Beside a small geared drive, a bracket holds the connectors of the motor and of the host's sensors. Measured from the output axis, with x to the right and y up as seen from the front, it lies on the front of a flange whose left edge is at x = -30, with M3 screws at (-27, ±7), and must clear the 9 mm washers of the flange's own screws at (-23.6, ±23.6); it takes two snap-in plugs (cut-outs 9.8 × 9.8 and 9.8 × 13.8 mm, each with 5.5 mm wide side slots reaching 2.4 mm further and a 4 × 1.5 mm latch notch) and, centred at (-54.3, 0), a connector with a 7.5 × 16.8 mm cut-out and M3 screws 24.2 mm apart, and it lets an 8 mm cable through. Plugging in can push it backward with 100 N at (-54.3, 15.5); it must stay within x = -70 and y = ±35, works in dry indoor air, and 300 are needed a year.

Everything mounts on one plane, so a flat plate does, laser cut from S355 and blackened. Blackening adds almost nothing, so the snap-in openings keep their size.

The thickness follows from the push. The weakest section runs through both plug openings and the cable slot, at x = -37.3, and leaves 19 mm of metal. There 100 N on a 17 mm lever gives 134 MPa in 2 mm sheet. The load sits high, so the two upper strips may take it alone: 261 MPa, still below yield. In 1.5 mm sheet that would be 464 MPa.

The plate is 60 mm high and 38.5 mm wide, with cut-back, rounded corners. The cable passes a slot 10 mm wide, open at the lower edge, so it can be laid in with its plug on. A 4.7 mm slit opens the outer window to the left edge.

CAD program (build123d, mm):

```python
"""Connector bracket."""

from build123d import *

FRAME = 60
CLEAR = {2: 2.4, 3: 3.4, 4: 4.5, 5: 5.5, 6: 6.6}  # ISO 273 clearance holes
BRACKET_T, BRACKET_CORNER = 2, 3
BRACKET_OUTLINE = [(-23, 10), (-32, FRAME / 2), (-49.3, FRAME / 2), (-61.5, 10)]  # upper half
BRACKET_SCREWS = [(-27, 7), (-27, -7)]
PLUG_W, PLUG_EAR_W, PLUG_EAR, LATCH_W, LATCH_H = 9.8, 5.5, 2.4, 4, 1.5  # Mini-Fit style panel cut-outs
PLUG_OPENINGS = [((-38.7, 21.6), 9.8, 0), ((-40, -0.4), 13.8, 90)]  # middle, length, turn
WINDOW_X, WINDOW_W, WINDOW_H, WINDOW_HOLES, WINDOW_SLIT = -54.3, 7.5, 16.8, 24.2, 4.7
CABLE_WAY_X, CABLE_WAY_W, CABLE_WAY_TOP = -38.7, 10, -19

with BuildPart() as bracket:
    with BuildSketch() as flat:
        with BuildLine():
            Polyline(*BRACKET_OUTLINE, *[(x, -y) for x, y in reversed(BRACKET_OUTLINE)], close=True)
        make_face()
        fillet(flat.vertices(), BRACKET_CORNER)
        for middle, length, turn in PLUG_OPENINGS:
            with Locations(Location(middle, turn)):
                Rectangle(length, PLUG_W, mode=Mode.SUBTRACT)
                Rectangle(length + 2 * PLUG_EAR, PLUG_EAR_W, mode=Mode.SUBTRACT)
                Rectangle(LATCH_W, PLUG_W / 2 + LATCH_H, align=(Align.CENTER, Align.MIN), mode=Mode.SUBTRACT)
        with Locations((WINDOW_X, 0)):
            Rectangle(WINDOW_W, WINDOW_H, mode=Mode.SUBTRACT)
            Rectangle(2 * WINDOW_W, WINDOW_SLIT, align=(Align.MAX, Align.CENTER), mode=Mode.SUBTRACT)
            with GridLocations(0, WINDOW_HOLES, 1, 2):
                Circle(CLEAR[3] / 2, mode=Mode.SUBTRACT)
        with Locations((CABLE_WAY_X, CABLE_WAY_TOP)):
            RectangleRounded(CABLE_WAY_W, FRAME / 2, BRACKET_CORNER, align=(Align.CENTER, Align.MAX), mode=Mode.SUBTRACT)
        with Locations(*BRACKET_SCREWS):
            Circle(CLEAR[3] / 2, mode=Mode.SUBTRACT)
    extrude(amount=BRACKET_T)

result = bracket.part
```
